A tracked rescue carrier hangs the inner side of each track from lengthwise frame members. Design the front one; left and right are to be the same piece.

Take the front face of the cross member behind it as zero.
- The next cross member begins at 638.5 mm. Both are 40 mm high, and it joins them.
- A 220 mm wide track hanger is welded to its outer side, centred at 185 mm.
- A towing lug is fixed underneath, from 530 mm forward.
- The hanger brings up to 1.0 kN upward, and 550 N sideways that acts 130 mm below the member's mid-height.
- A plywood deck lies on top, flush with the cross members. Its M6 screws come down at 79 and 559 mm and must be removable from above.
- Outdoor use, painted after welding.
- Yearly need: 60.

Bending in two directions and twist act together here, so I want a closed section: S235 tube, 20 x 40 x 2 mm, sawn to 638.5. It is as high as the cross members, and the deck lies flat on all of them.

At the hanger the moment is F x 185 x 453.5 / 638.5. The upward 1.0 kN gives 131 N m and 63 MPa; the 550 N sideways gives 72 N m and 53 MPa. In the corner that adds up to about 115 MPa, against 235 at yield. The twist of 550 x 0.13 = 72 N m adds a shear of at most 26 MPa, which an open channel would not carry so easily.

A 2 mm wall gives an M6 screw only two threads. The top wall therefore has two 9 mm holes for flush rivet nuts, 240 mm either side of the middle. The piece is symmetrical, so it fits both sides.

The model, in CadQuery:

```python
"""Front stringer. It runs forward along x, z up, with its middle at the origin; the brief's zero is its rear end, at x = -319.25."""

import cadquery as cq

THIN = 1.5
LENGTH = 1300
TUBE_H = 40
TUBE_W = 20
TUBE_WALL = 2
TUBE_R = 3
CROSS_Y = (200, 620)  # middles of the two cross members behind this piece, from the carrier's rear face
SPANS = ((THIN + TUBE_W, CROSS_Y[0] - TUBE_H / 2), (CROSS_Y[0] + TUBE_H / 2, CROSS_Y[1] - TUBE_H / 2), (CROSS_Y[1] + TUBE_H / 2, LENGTH - THIN - TUBE_W))
SPAN_SCREWS = ((0,), (0,), (-240, 240))  # deck screws from each stringer's middle
RIVET_NUT = {6: (9, 15), 10: (13, 18)}  # outside, length


def rounded_bar(length, w, h, r):
    return cq.Workplane("XY").box(length, w, h).edges("|X").fillet(r)


k = 2
span = SPANS[k][1] - SPANS[k][0]

bore = rounded_bar(span, TUBE_W - 2 * TUBE_WALL, TUBE_H - 2 * TUBE_WALL, TUBE_R - TUBE_WALL)
screw_holes = (
    cq.Workplane("XY")
    .pushPoints([(x, 0) for x in SPAN_SCREWS[k]])
    .circle(RIVET_NUT[6][0] / 2)
    .extrude(TUBE_H)
)

result = rounded_bar(span, TUBE_W, TUBE_H, TUBE_R).cut(bore).cut(screw_holes)
```
